Motor power and air enter a robot through the lid of a box at the back of its base. The box is 260 mm wide and 190 mm high with 22 mm corners. From its centre, six M5 threads lie at 0 and ±115 mm across and ±80 mm up and down.

The lid has to carry a heavy-duty socket, which needs a 112 x 36 mm opening and four M4 screws at 130 x 32 mm, and whose body is 140 x 44. It also carries two M16 air unions with 19 mm hexagons and one M6 earth stud. Where these go is open, but plugs and spanners must reach them. The joint has to keep out splashes; 1,200 lids are needed each year.

A flat plate does this, so it is laser-cut in one pass with every opening and then powder-coated. I choose 5052 aluminium, 3 mm thick: it resists corrosion, and with six screws round the edge it lies flat on a sealed rim.

The outline matches the box. The socket goes in the upper half, centred 25 mm above the middle, because its plug is the largest thing to grasp. Air and earth go in a row 40 mm below the middle, so 32 mm stays free between the socket's body and the air hexagons.

The unions are 30 mm apart, which leaves 8 mm between their corners. The earth stud stands 70 mm to the side of the nearer union, where a spanner has room. Powder coat insulates, so a serrated washer under the stud's nut, on the inside, must bite through it to earth the lid itself. The holes are plain clearance sizes: 16.5 mm for the unions, 6.6 for the stud, 5.5 for the lid screws and 4.5 for the socket.

The model, in FreeCAD:

```python
"""Junction lid."""

import FreeCAD as App
import Part
from FreeCAD import Vector

CLEAR = {3: 3.4, 4: 4.5, 5: 5.5, 6: 6.6, 8: 9, 10: 11, 12: 13.5, 16: 17.5, 20: 22}
JUNCTION_BOX = dict(wide=260, high=190, corner=22, lid=((-115, 0, 115), (-80, 80)))
LID_SHEET = 3
MOTOR_SOCKET_AT, MOTOR_SOCKET_CUT, MOTOR_SOCKET_HOLES = (0, 25), (112, 36), ((-65, 65), (-16, 16))  # heavy-duty bulkhead housing, size 24 B
AIR_INLETS = ((-30, -40), (0, -40))
EARTH_AT = (70, -40)


def grid(xs, ys, about=(0, 0)):
    return [(about[0] + x, about[1] + y) for x in xs for y in ys]


def oblong(wide, high, radius, at=(0, 0)):
    block = Part.makeBox(wide, high, LID_SHEET, Vector(at[0] - wide / 2, at[1] - high / 2, 0))
    upright = [e for e in block.Edges if e.BoundBox.ZLength > LID_SHEET / 2]
    return block.makeFillet(radius, upright)


def disc(d, at=(0, 0)):
    return Part.makeCylinder(d / 2, LID_SHEET + 2, Vector(at[0], at[1], -1))


holes = [
    (CLEAR[5], grid(*JUNCTION_BOX["lid"])),
    (CLEAR[4], grid(*MOTOR_SOCKET_HOLES, MOTOR_SOCKET_AT)),
    (16.5, AIR_INLETS),
    (CLEAR[6], [EARTH_AT]),
]

piece = oblong(JUNCTION_BOX["wide"], JUNCTION_BOX["high"], JUNCTION_BOX["corner"])
piece = piece.cut(oblong(*MOTOR_SOCKET_CUT, 2, MOTOR_SOCKET_AT))
piece = piece.cut([disc(d, spot) for d, spots in holes for spot in spots])

result = piece.removeSplitter()
Part.show(result)
```
